We need the long wall, front and rear, for the base of a wooden carrying box. Measure from the middle of its lower edge, on the outer face.

- End walls, 8 mm thick, 56 mm high and 170 mm long, close the box at ±172.5 mm, flush with its ends. The box is 178 mm wide over both long walls.
- The floor is 3 mm thick. Its underside is 4 mm up and its edge lies 8.5 mm behind the outer face.
- Link pivots are 3 mm wood screws at ±94.5 and ±149.5 mm, 30 mm up. They reach 9.7 mm behind the outer face. Each may see 70 N across it, acting 4.5 mm outside the face.
- A handle post is held by two 3 mm screws on the centre line, 20 and 44 mm up, reaching 9.3 mm in and sharing 25 N.
- Trays land on the upper edge, 56 mm up.

No screw point may come through to the inside. Buyers paint the box themselves. We make 40,000 of these walls a year.

The pivot screws set the thickness. At 70 N the pressure at a hole's mouth is 70/(3 x 9.7) x (4 + 6 x 4.5/9.7) = 16 MPa, and pine bears 20 or more. A 12 mm pine wall gives the screws their 9.7 mm and keeps 2.3 mm behind the points. It stays bare for painting.

The wall is planed strip, 345 x 56 mm, with the grain along it. All cuts are made from the inner face in one router set-up, so the six 2 mm pilots go right through.

Each end has a rebate 8 mm long and 8 mm deep. It takes the end wall and leaves a 4 mm lip over its end grain. The floor groove is 3.3 mm high and 4 mm deep, which gives the floor 0.3 mm in height and 0.5 mm at its edge. It runs straight through, because the end walls cover its ends. The outer edges have 0.5 mm bevels.

The part in FreeCAD (millimetres):

```python
"""Base side."""

import FreeCAD as App
import Part
from FreeCAD import Vector

LENGTH = 345
TIER = 56  # height of the base and of each tray
SIDE, WALL = 12, 8  # the sides, which take the pivot screws; the end walls
EASE = 0.5  # bevel on the outer edges; the corners get theirs when the glued boxes are sanded
LIP = 4  # what a corner rebate leaves of a side
FLOOR_T = 3
GROOVE_Z, GROOVE_DEEP = 4, 4  # floor groove
FIT = 0.3  # room over the floor
GROOVE_W = FLOOR_T + FIT
PIVOT_X, PIVOT_Z = 94.5, 30  # the pivots nearer the centre line; height of all four
RUN = 55  # from column to column
BASE_PIVOTS = [PIVOT_X, PIVOT_X + RUN]
FOOT_SCREWS = [20, 44]
PILOT_D = 2
BASE_HOLES = [(s * x, PIVOT_Z) for s in (-1, 1) for x in BASE_PIVOTS] + [(0, z) for z in FOOT_SCREWS]
length = LENGTH
height = TIER
thickness = SIDE
pilots = BASE_HOLES

groove = Part.makeBox(length, GROOVE_DEEP, GROOVE_W, Vector(-length / 2, thickness - GROOVE_DEEP, GROOVE_Z))
rebates = [
    Part.makeBox(WALL, thickness - LIP, height, Vector(x, LIP, 0))
    for x in (-length / 2, length / 2 - WALL)
]

strip = Part.makeBox(length, thickness, height, Vector(-length / 2, 0, 0))
strip = strip.makeChamfer(EASE, [e for e in strip.Edges if e.BoundBox.YMax < EASE])
strip = strip.cut(groove).cut(rebates)

holes = [
    Part.makeCylinder(PILOT_D / 2, thickness, Vector(x, 0, z), Vector(0, 1, 0))
    for x, z in pilots
]
result = strip.cut(holes)
Part.show(result)
```
